Two 7 mm motor leads run through the hollow drive of a robot's forearm. Part of that drive spins round them at up to 2,750 rpm, and must never touch them. Design the guard between them. It belongs to the forearm, and turns slowly with it.

Distances run rearward from the front end of the output hub. The hub's bore is 40 mm for the first 42 mm. From 42 to 110 the bore is 29 mm, most of it in the fast part. From 110 to 158 it is 31 mm, and fast too. Behind that, from 162, a fixed gland of 25 mm bore holds the leads on the axis. In front of the hub, the forearm has a recess of 46.1 mm, 3 deep, with a 40 mm bore beyond; the hub's end closes it. The leads twist by 180° each way inside. One per robot, 300 robots a year, some grease about.

Support is possible only at the front, where hub and forearm stand still to each other. So I make a long tube with a collar there, 46 mm across and 2.9 thick. It lies in the recess with 0.1 mm of play, and is shut in when the forearm is bolted on, with no screw of its own. At 3 mm, the depth of the recess, a collar turned a little thick would hold the forearm off the hub. Nor can a thicker one be nipped to keep it still: to squeeze 3 mm by 0.1, at 2,800 N/mm², takes about 93 N/mm², and acetal yields at some 65.

The tube is 28 mm outside. That leaves 0.5 mm all round in the 29 mm bore and 1.5 in the rear one. As the collar has play, the tube can lean, which takes up to 0.3 mm of the first and 0.4 of the second. It runs 157 mm back and ends 1 mm inside the spinning shaft, so the leads are covered over almost its whole length. The gland, 5 mm behind the tube, keeps them off the last 1 mm. The 24 mm bore gives two 7 mm leads room to twist round each other.

With a long free end it may brush the shaft now and then. Acetal stands that without grease or damage to the metal, and is smooth for the leads. But nothing locks the loose collar, so a brush may turn the tube round the leads and chafe them. That risk remains. It is drilled and turned from rod, and its edges are broken by 0.5 mm.

The model, in FreeCAD:

```python
"""J4 cable tube. z = 0 is its rear end, and z runs forward: the front end of the hub lies at z = 157."""

import FreeCAD as App
import Part
from FreeCAD import Vector

# steps (diameter, up to z)
outside = [(28, 157), (46, 159.9)]  # its collar is shut in between the hub and the forearm, with 0.1 of play
inside = [(24, 159.9)]
chamfer = 0.5

(tube_d, collar_z), (collar_d, end) = outside
bore_d = inside[0][0]
tube_r, collar_r, bore_r = tube_d / 2, collar_d / 2, bore_d / 2

# The points (radius, z), with a chamfer on each outside edge.
points = [
    (tube_r - chamfer, 0),
    (tube_r, chamfer),
    (tube_r, collar_z),
    (collar_r - chamfer, collar_z),
    (collar_r, collar_z + chamfer),
    (collar_r, end - chamfer),
    (collar_r - chamfer, end),
    (bore_r + chamfer, end),
    (bore_r, end - chamfer),
    (bore_r, chamfer),
    (bore_r + chamfer, 0),
]
profile = Part.Face(Part.makePolygon([Vector(r, 0, z) for r, z in points + points[:1]]))

result = profile.revolve(Vector(0, 0, 0), Vector(0, 0, 1), 360)
Part.show(result)
```
